Customers centre their work on our rotary table with plugs that fit a 40 H7 bore. The platen is grey iron, and that bore would soon be worn and nicked by plugs going in and out with chips on them. Design an insert that provides it.

Datum is the platen's work face. The platen is 54 mm thick and can be bored to suit you. Its T-slots come within 40 mm of the axis, and a recess for the spindle begins 45 mm down. Work lies flat on the face, so nothing may stand above it. Long work and drills pass on through the middle.

The bore must run true to the spindle's journal within 0.01 mm, and the spindle is screwed to the platen's underside. If work is held sideways by the plug alone, the plug can see the full 2.5 kN of cutting force. Coolant is always present. One per table makes 40 a year.

Wear calls for a hard bore, and 0.01 mm of runout calls for finishing it last. The sleeve is turned from 16MnCr5 tube, case-hardened and ground outside. It is then pressed into the platen. Only when the spindle is on, and its journal has been clocked true, is the bore ground to 40 H7. This removes the errors of the platen's boring and of the press fit together.

The outside is 56.06 mm, 0.06 mm tight in a 56 mm seat. The wall is 8 mm thick, and the seat stays 12 mm inside the nearest T-slot.

It is 35.5 mm long in a seat 36 mm deep, so its top lies 0.5 mm below the work face and the work rests on the iron. A plug pushed with 2.5 kN presses on 40 × 34.5 mm, about 1.8 N/mm².

A 1 mm chamfer at the top of the bore leads the plug in. Both outer edges are broken by 1 mm, which also helps the sleeve into its seat.

CAD program (OpenSCAD, mm):

```openscad
// Centre sleeve. Hardened and pressed in; its bore is then ground to 40 H7, true to the spindle's journal.
// z = 0 is its lower end, 36 mm below the platen's work face, and z runs up.

$fn = 96;

centre_bore = 40;  // 40 H7 centring bore
centre_sleeve_d = 56;
centre_sleeve_l = 36;
centre_press = 0.06;
edge = 1;

// A turned ring; its outer edges and the top of its bore are broken.
module ring(outer, inner, z0, z1, edge = 0.5) {
    r = outer / 2;
    bore_r = inner / 2;
    rotate_extrude()
        polygon([
            [bore_r, z0],
            [r - edge, z0],
            [r, z0 + edge],
            [r, z1 - edge],
            [r - edge, z1],
            [bore_r + edge, z1],
            [bore_r, z1 - edge]
        ]);
}

ring(centre_sleeve_d + centre_press, centre_bore, 0, centre_sleeve_l - 0.5, edge);
```
